Four gases meet in a small cylindrical tank and must be mixed before they leave. Without help, the stream that enters nearest the outlet would slip out almost unmixed. Design an internal part that prevents this.

The tank is a stainless tube of 76 mm bore, lying flat. Along its axis, from the middle and plus toward the outlet:
- Inlets: four 8 mm holes in a row along one side, at -36, -12, 12 and 36 mm.
- Outlet: a 4.6 mm bore in the centre of the end cap, whose inner face is at +54.
- Room for the part: +41 to +53. It goes in from the end before the cap is welded on.

Total flow is 100 to 1000 sccm at roughly 0.1 to 1.1 bar absolute. The part must add no noticeable pressure drop, shed no particles and trap no gas when the tank is pumped out. 60 a year.

The streams have to cross the tank before they can leave. A plate across the bore, open only on the side opposite the inlets, forces that with no moving or loose parts.

It is a disc of 1.5 mm sheet, laser-cut in 316L so that it can be welded into the stainless tank and passivated with it. At 75.7 mm it slides into the 76 mm bore with 0.15 mm all round. A weld round the rim fixes it and closes this gap, which would otherwise let gas past on the inlet side. It stands at +44, 4 mm past the edge of the last inlet, and leaves 8.5 mm before the cap for gas to turn toward the central outlet.

Five 4 mm holes lie on a 60 mm circle, spread over 90 degrees. Together they open 5 x 12.6 = 63 mm², nearly four times the outlet's 16.6 mm², so the outlet and not the baffle limits the flow. They also let the space behind it pump out freely. With almost equal pressure on both faces, the disc needs no stiffening.

The part in FreeCAD (millimetres):

```python
"""Tank baffle. Open only on the side away from the inlets, so that the four streams cross the tank before they leave.

z = 0 stands at +44 on the tank's axis; z points to the outlet, and x away from the row of inlets.
"""

import math

import FreeCAD as App
import Part
from FreeCAD import Vector

TANK_D = 80
TANK_WALL = 2
BAFFLE_T = 1.5
BAFFLE_HOLE = 4
BAFFLE_CIRCLE = 60
BAFFLE_HOLES = 5

baffle = Part.makeCylinder((TANK_D - 2 * TANK_WALL - 0.3) / 2, BAFFLE_T)

holes = []
for i in range(BAFFLE_HOLES):
    angle = math.radians(-45 + i * 90 / (BAFFLE_HOLES - 1))
    centre = Vector(math.cos(angle), math.sin(angle), 0) * (BAFFLE_CIRCLE / 2)
    holes.append(Part.makeCylinder(BAFFLE_HOLE / 2, BAFFLE_T, centre))

result = baffle.cut(holes)
Part.show(result)
```
